Background: on a folding quadcopter arm, this piece joins the fold to the motor pod. Distances are from its inboard end, which rests on the fold socket's floor.

Requirements:
- Fit a 35.1 mm socket bore that covers the first 65 mm, with a 3.2 mm blind rivet through the top at 58.5 mm.
- Carry a pod clamped on a 35 mm diameter, its rotor axis at 353 mm.
- Take a 5 mm peg from below on that axis, which keeps the pod upright.
- Withstand 132 N of thrust upward at the rotor.
- Let two 4.4 mm leads and one of 2.5 mm lie inside in a loose coil about 25 mm across.
- Be light, and stand rain and crop chemicals.
- 2,000 a year.

The neighbours set a 35 mm outside, so wall and material are what I can choose. With a 1.5 mm wall the section modulus is 1,268 mm³. The largest free bending is at the socket's mouth, 288 mm from the rotor: 132 × 0.288 = 38 N m, or 30 MPa. The rotor rises about 0.7 mm there, which is stiff enough. The 32 mm bore leaves room for the coiled leads.

6061-T6 tube is a stock item. Sawn to 358 mm, it weighs about 150 g and ends 5 mm past the rotor's axis, so the peg hole has metal on both sides. There are only two holes, each through one wall: 3.3 mm on top for the rivet and 5.1 mm below for the peg. Anodising follows the drilling.

The part in CadQuery (millimetres):

```python
"""Outer tube."""

import cadquery as cq

FOLD_R, ROTOR_R = 326, 690
TUBE_D, TUBE_WALL = 35, 1.5
TUBE_START = 79
FOLD_FLOOR = 11
POD_TUBE_END = 5  # past the rotor's axis
OUTER_TUBE_L = ROTOR_R + POD_TUBE_END - FOLD_R - FOLD_FLOOR
FORK_RIVET_X = -27.5
TONGUE_RIVET_X = 69.5
RIVET_HOLE = 3.3
PEG_D = 5  # the nozzle mount's peg clocks the pod on its tube
TUBE_RIVET_XS = (FORK_RIVET_X + FOLD_R - TUBE_START, TONGUE_RIVET_X - FOLD_FLOOR)
TUBE_PEG_X = OUTER_TUBE_L - POD_TUBE_END
OUTER_TUBE_HOLES = [(TUBE_RIVET_XS[1], RIVET_HOLE, 1), (TUBE_PEG_X, PEG_D + 0.1, -1)]
d = TUBE_D
wall = TUBE_WALL
length = OUTER_TUBE_L
holes = OUTER_TUBE_HOLES

part = cq.Workplane("YZ").circle(d / 2).circle(d / 2 - wall).extrude(length)
for x, hole, side in holes:
    part = part.cut(cq.Workplane("XY").moveTo(x, 0).circle(hole / 2).extrude(side * d))

result = part
```
